This wheel pulls a rubber track on a patrol robot. Positions are from its middle plane along the axle.

Requirements:
- The axle is 48 mm above the floor, and the track's pitch line runs 6.62 mm above the floor.
- Track: 40 mm wide, 10 mm pitch. Its inner teeth are 2.5 mm high, 3.5 mm wide at the tip and 5.3 at the root, which lies 1 mm inside the pitch line. From each tooth's tip a central guide lug, 5.6 mm wide, reaches 4 mm further in.
- Bearings: two sealed 17 × 30 × 7, outer faces at ±16.
- Drive plate: 54 mm diameter, inner face at +19, three 3.2 mm holes on a 23 mm radius. It brings up to 5 N m.
- Free space: hull wall at -24, fixed guard at +22.
- Track pull 121 N, radial load 500 N, dust and damp floors.
- 2,000 a year.

The pitch radius is 48 - 6.62 = 41.38 mm, and 2π × 41.38 / 10 gives exactly 26 teeth.

Moulding forms teeth, hub and screw bosses in one shot, and glass-filled nylon is stiff enough. If one tooth took the full 121 N on its roughly 70 mm² flank, it would see only 1.7 MPa. The tooth gaps are 3.8 mm wide at the bottom and about 6.4 at the rim, so the track's teeth enter freely.

A groove down to 33 mm radius takes the guide lugs with 0.9 mm to spare below them. The rim is 36 mm wide, within the track's width. A 2.5 mm web and six 1.6 mm ribs a side join it to the hub without thick sections; on the hull side the cores of the screw bosses cut through three of the ribs.

Moulded bores would not hold a bearing fit, so both seats are bored to 29.94 mm for a 0.06 mm press. Three bosses rise to +19 to meet the drive plate. Each screw carries 5 / (3 × 0.023) = 72 N.

Plain bosses are too weak for that. Each stands 17.75 mm above the web. The 1.6 mm rib through its foot is too thin to steady it, and the plate can't be trusted to keep its top square once the nylon has crept under the screw. So its root bends under 72 × 17.75 = 1,280 N mm. On the hollow root's section modulus of 24 mm³ that is 53 MPa, and damp glass-filled nylon stands only some 40 MPa when the load keeps reversing. So each boss has two 1.6 mm gussets, one to each side along the direction of turning, 6 mm wide at the web and rising to +12. The 7 mm left free bends under 72 × 7 = 504 N mm, which is about 23 MPa on the boss's 22 mm³ there. At the web the gussets raise the modulus to 92 mm³, and the full 1,280 N mm makes 14 MPa.

CAD program (FreeCAD, mm):

```python
"""Sprocket."""

import math
import FreeCAD as App
import Part
from FreeCAD import Vector

SIDES = (-1, 1)
LEAD_IN = 0.5
TIGHT_IN_NYLON = 0.06
TOOTH_PITCH, SPROCKET_TEETH, TOOTH_H = 10, 26, 2.5  # T10 tooth form
PITCH_R = TOOTH_PITCH * SPROCKET_TEETH / (2 * math.pi)
LAND_R = PITCH_R - 1
WHEEL_R = LAND_R - TOOTH_H
WHEEL_HALF, HUB_HALF, WEB, RIM_R = 18, 16, 2.5, 35.2
GROOVE_HALF, GROOVE_R = 3.5, 33
SPROCKET_BEARING = (17, 30, 7)
CAP_AT = 19
CAP_SCREW_R = 23
ORIGIN, Z = Vector(0, 0, 0), Vector(0, 0, 1)


def ring_of(r, count, start=0):
    return [(r * math.cos(math.radians(start + k * 360 / count)), r * math.sin(math.radians(start + k * 360 / count))) for k in range(count)]


def polar(shape, r, count, start=0):
    """Copies of a shape set out at radius r and turned about z."""
    return [shape.translated(Vector(r, 0, 0)).rotated(ORIGIN, Z, start + k * 360 / count) for k in range(count)]


def outline(points):
    """The closed wire through the points."""
    points = [Vector(*p) for p in points]
    return Part.makePolygon(points + points[:1])


def turned(*points):
    """The solid of revolution about z of an outline in (radius, z)."""
    # drawn along +y, so that the seam falls in a tooth gap
    return Part.Face(outline([(0, r, z) for r, z in points])).revolve(ORIGIN, Z, 360)


def peg(d, z0, z1, taper=0.6):
    """A round of diameter d at z0 that grows by the draft angle toward z1."""
    height = abs(z1 - z0)
    return Part.makeCone(d / 2, d / 2 + height * math.tan(math.radians(taper)), height, Vector(0, 0, z0), Vector(0, 0, z1 - z0))


def rectangle(length, thick, z):
    """A rectangle's wire, centred on the z axis."""
    x, y = length / 2, thick / 2
    return outline([(-x, -y, z), (x, -y, z), (x, y, z), (-x, y, z)])


def rib(length, thick, z0, z1):
    """A rib along x that stands on z0, with draft toward its top at z1."""
    less = 2 * abs(z1 - z0) * math.tan(math.radians(0.6))
    return Part.makeLoft([rectangle(length, thick, z0), rectangle(length - less, thick - less, z1)], True, True)


def wheel_seat(bearing):
    """A bearing's bored seat, from the hub's face in to its shoulder."""
    seat, inner = (bearing[1] - TIGHT_IN_NYLON) / 2, HUB_HALF - bearing[2]
    return [(seat + LEAD_IN, HUB_HALF), (seat, HUB_HALF - LEAD_IN), (seat, inner), (seat - 1.1, inner)]


def wheel_body(bearing, tread):
    """Hub, web, grooved rim and ribs; tread is the rim's radius."""
    seat = bearing[1] / 2
    half = [(seat - 1.3, 0), *wheel_seat(bearing)[::-1], (seat + 2.7, HUB_HALF), (seat + 2.9, WEB / 2),
            (GROOVE_R - WEB - 0.1, WEB / 2), (GROOVE_R - WEB, GROOVE_HALF + WEB), (RIM_R, GROOVE_HALF + WEB), (RIM_R + 0.15, WHEEL_HALF), (tread - 0.15, WHEEL_HALF),
            (tread, GROOVE_HALF + 0.2), (GROOVE_R, GROOVE_HALF - 0.3)]
    body = turned(*half, *[(r, -z) for r, z in half[:0:-1]])
    for s in SIDES:
        one = rib(GROOVE_R - 1 - seat - 1.5, 1.6, 0, s * (GROOVE_HALF + WEB - 0.5))
        body = body.fuse(polar(one, (seat + 1.5 + GROOVE_R - 1) / 2, 6))
    return body


def boss_cores():
    """Core the sprocket's screw bosses from behind."""
    return [peg(3, CAP_AT - 12, -GROOVE_HALF - WEB).translated(Vector(x, y, 0)) for x, y in ring_of(CAP_SCREW_R, 3)]


def boss_gussets():
    """Both gussets of a screw boss: one bar through it along the direction of turning, with draft."""
    return Part.makeLoft([rectangle(1.6, 19.6, 0), rectangle(1.35, 7, CAP_AT - 7)], True, True)


def gap(z, more):
    """The outline of a tooth gap at height z."""
    return outline([(WHEEL_R - 0.1 - more, -1.9 - more, z), (LAND_R + 1, -3.7 - 1.5 * more, z), (LAND_R + 1, 3.7 + 1.5 * more, z), (WHEEL_R - 0.1 - more, 1.9 + more, z)])


cutter = Part.makeLoft([gap(GROOVE_HALF - 0.5, 0), gap(WHEEL_HALF + 1, 0.17)], True, True)
sprocket = wheel_body(SPROCKET_BEARING, LAND_R)
for tool in (cutter, cutter.mirror(ORIGIN, Z)):
    sprocket = sprocket.cut(polar(tool, 0, SPROCKET_TEETH, 90))
sprocket = sprocket.fuse(polar(peg(6, CAP_AT, 0), CAP_SCREW_R, 3))
sprocket = sprocket.fuse(polar(boss_gussets(), CAP_SCREW_R, 3))  # they take the drive's side pull off the boss's root
sprocket = sprocket.removeSplitter()
sprocket = sprocket.cut(polar(peg(2.4, CAP_AT, CAP_AT - 12.5, -0.6), CAP_SCREW_R, 3))
sprocket = sprocket.cut(boss_cores())

result = sprocket
Part.show(result)
```
